The wrist gear of our robot arm needs its input side closed. The same part supports the outer end of the input shaft.

Measure from the gear's outer flange face, outward positive. The flange is 58 mm across, with a 39 mm recess; the gear's moving parts begin 4 mm down in it. Six M3 screws on a 51 mm circle, the first at 30°, go through this part and the gear into the casting. Round the flange and this part, the casting leaves a space at least 59.5 mm across.

The shaft carries a ball bearing, 6 × 13 × 3.5 mm, pressed on by its inner ring. It lies from −3.2 to +0.3 mm. The shaft's length varies a little, so the bearing needs 0.2 mm of end float. A lip seal, 6 × 10 × 2 mm, goes outside it.

A pulley begins at +3.55 mm, and its belt passes over some of the screws. The bearing sees about 150 N at up to 4,300 rpm. Grease inside must stay there. Quantity: 300 a year.

With the pulley at 3.55 mm, the cover can be 3 mm thick, which leaves 0.55 mm. The screw heads have to disappear as well: counterbores 2 mm deep take low button heads of 1.65 mm, with 1 mm of metal beneath.

The part locates a bearing from the gear's recess, so pilot and bearing bore must be concentric. It is turned from 6061-T6, with pilot, groove and bore cut in one chucking.

The pilot is 38.97 mm and goes 3 mm into the recess, 1 mm short of the moving parts. Its groove takes an O-ring of 1 mm cord, which keeps the grease in.

The 13 mm bore ends in a shoulder at +0.5 mm, so the bearing has its 0.2 mm of float and can slide. Of the ring's 3.5 mm, 0.2 mm stands out of the bore and the bore's chamfer takes 0.4 mm, so 2.9 mm carries the load. The pressure is low: 150 / (13 × 2.9) = 4.0 MPa. Beyond the shoulder a 10 mm bore holds the seal, flush with the outside.

The model, in FreeCAD:

```python
"""J5 input cover."""

import math

import FreeCAD as App
import Part
from FreeCAD import Vector

O_SEAT, O_WIDTH = 0.75, 1.5  # groove for a cord of 1: squeezed 25%, filled 70%
SLIP = 0.03
CLEAR = 3.4  # ISO 273 medium
SINK = 6.2  # counterbores
BEARING_OD, BEARING_W = 13, 3.5  # 618-6
GEAR_OD, GEAR_PCD, GEAR_BOLTS = 58, 51, 6
GEAR_PILOT, COVER, SUNK = 39, 3, 2
SEAL_OD = 10
PILOT_DEPTH = 3


def circle(pcd, count, start=0):
    return [(pcd / 2 * math.cos(t), pcd / 2 * math.sin(t)) for t in (math.radians(start + 360 * k / count) for k in range(count))]


def profile(outside, inside):
    """Half a section in the XZ plane. Both lists run up the axis, as (diameter, z) or (diameter, z, chamfer)."""
    ring = [(Vector(p[0] / 2, 0, p[1]), p[2] if len(p) > 2 else 0) for p in (*outside, *inside[::-1])]
    points = []
    for k, (p, c) in enumerate(ring):
        if c:
            for j in (k - 1, k + 1):
                way = ring[j % len(ring)][0] - p
                points.append(p + way * (c / way.Length))
        else:
            points.append(p)
    return points


def turned(section):
    face = Part.Face(Part.makePolygon(section + section[:1]))
    return face.revolve(Vector(0, 0, 0), Vector(0, 0, 1), 360)


def ring_groove(fit, bore, z):
    """For an O-ring, round a pilot that goes into that bore; z is the groove's middle."""
    low, high, root = z - O_WIDTH / 2, z + O_WIDTH / 2, bore - 2 * O_SEAT
    return [(fit, low), (root, low), (root, high), (fit, high)]


COVER_RING = -1.35


def make_j5_input_cover():
    """z = 0 on the gear's flange. Its pilot carries an O-ring, its middle slides over the input shaft's outer bearing and holds its lip seal."""
    pilot, step, fit = GEAR_PILOT - SLIP, BEARING_W - PILOT_DEPTH, BEARING_OD
    section = profile([(pilot, -PILOT_DEPTH, 0.3), *ring_groove(pilot, GEAR_PILOT, COVER_RING), (pilot, 0), (GEAR_OD + 1, 0), (GEAR_OD + 1, COVER, 0.3)],
                      [(fit, -PILOT_DEPTH, 0.4), (fit, step), (SEAL_OD, step), (SEAL_OD, COVER, 0.3)])
    cuts = []
    for x, y in circle(GEAR_PCD, GEAR_BOLTS, 180 / GEAR_BOLTS):
        # screw seats
        cuts.append(Part.makeCylinder(SINK / 2, SUNK + 1, Vector(x, y, COVER - SUNK)))
        # screw holes
        cuts.append(Part.makeCylinder(CLEAR / 2, COVER + 1, Vector(x, y, -0.5)))
    return turned(section).cut(cuts)


result = make_j5_input_cover()
Part.show(result)
```
